A control cabinet has two doors and no post between them, so the second door's seal has nothing to press on at the middle. This part, carried by the first door, provides that face. Sideways positions count from the cabinet's middle towards the second door, depths forward from the frame's front plane. The first door's edge is at -1.5 mm, and the inside of its skin lies 22 mm forward. The second door's sponge seal, 15 mm wide, lands between 13.5 and 28.5 mm and must meet a face level with the frame. The frame's opening is 1,900 mm high, and the part swings into it with the first door. It sees only the pressure of the sponge, in damp air. Six are wanted each year.

The face has to start on one door and end under the other, one step deeper, so the section is a Z. It is folded from 2 mm DC01 sheet and welded to the first door.

One flange, 26 mm wide, lies against the inside of the door's skin. The web stands 20 mm in from the door's edge and reaches back to the frame's plane. From there a tongue runs past the middle to 34.5 mm, 6 mm beyond the seal, with its front face level with the frame. The second door shuts over this tongue, so the first door cannot open before it.

The strip is 1,896 mm long, which leaves 2 mm at each end as it swings into the opening.

On its own, the sheet does not seal at its ends. Damp air from the slot between the doors would get in through these 2 mm slits, and past each end of the web through a gap of 13 by 22 mm, because the first door's own seal runs 13 mm beyond the strip. So two pieces of closed-cell sponge are fitted at each end, after painting. One is a pad 3 mm thick, 55 mm wide and 25 mm long, stuck to the tongue's front from web to tip and reaching 13 mm past its end, over the slit and onto the frame. Only the 12 mm on the tongue are glued, so that the pad leaves the frame when the first door opens. With the doors shut, their folded edges stand 2 mm from the frame and squeeze the pad by a third, and the second door's seal presses on it too. The other is a block 15 mm wide, 25 mm long and 30 mm thick, squeezed between this pad and the door's skin, close against the web and the first door's seal.

The model, in build123d:

```python
"""Door strip. The second door shuts over it, so that the first door opens last.
It is drawn without the sponge pads and blocks that close its ends.

x = 0 is the cabinet's side at the first door; the cabinet's middle is at x = -600, and the second door lies beyond it.
y = 0 is 2 forward of the frame's front plane, and z = 0 is at mid-height."""

from build123d import *

UP = (0, 0, 1)
RIGHT = (1, 0, 0)
BACK = (0, 1, 0)
SIDES = (-1, 1)
CABINET_SIZE = (1200, 500, 1980)
CABINET_SHEET = 2
CABINET_RETURN = 40
DOOR_DEPTH = 22
DOOR_GAP = 2
DOOR_XS = (1.5 - CABINET_SIZE[0] / 2, -0.5)
STRIP_WEB = 20
BASE = Location()
DOOR_SKIN = DOOR_DEPTH - CABINET_SHEET


def both(half):
    return -half, half


def outline(points):
    """A face through (u, v) or (u, v, corner radius)."""
    with BuildSketch(mode=Mode.PRIVATE) as sketch:
        Polygon(*(p[:2] for p in points), align=None)
        for p in points:
            if len(p) > 2:
                fillet(sketch.vertices().sort_by_distance((*p[:2], 0))[0], p[2])
    return sketch.face()


def prism(axis, section, start, end, mode=Mode.ADD, at=BASE):
    """Extrudes a section along X (drawn in y, z), Y (in x, z) or Z (in x, y), at one place or several."""
    plane, way = {"X": (Plane.YZ, RIGHT), "Y": (Plane.XZ, BACK), "Z": (Plane.XY, UP)}[axis]
    face = Pos(Vector(way) * start) * plane.location * (outline(section) if isinstance(section, list) else section)
    solid = extrude(face, end - start, dir=way, mode=Mode.PRIVATE)
    return add([place * solid for place in (at if isinstance(at, list) else [at])], mode=mode)


def folded(points, thick, radius=None):
    """The section of a sheet whose middle runs through points, bent to an inside radius of one thickness unless given."""
    radius = radius or thick
    spots = [Vector(*p) for p in points]
    ways = [(b - a).normalized() for a, b in zip(spots, spots[1:])]
    faces = {side: [] for side in SIDES}
    for spot, before, after in zip(spots, [ways[0], *ways], [*ways, ways[-1]]):
        mitre = Vector(UP).cross(before + after) / (1 + before.dot(after))
        turn = before.cross(after).Z
        for side, face in faces.items():
            p = spot + mitre * side * thick / 2
            face.append((p.X, p.Y) if abs(turn) < 1e-9 else (p.X, p.Y, radius if turn * side > 0 else radius + thick))
    return faces[-1] + faces[1][::-1]


t, web = CABINET_SHEET, DOOR_XS[0] + STRIP_WEB
skin, frame = DOOR_SKIN - t / 2, -DOOR_GAP - t / 2
with BuildPart() as part:
    prism("Z", folded([(web + 25, skin), (web, skin), (web, frame), (DOOR_XS[0] - 36, frame)], t), *both(CABINET_SIZE[2] / 2 - CABINET_RETURN - 2))

result = part.part
```
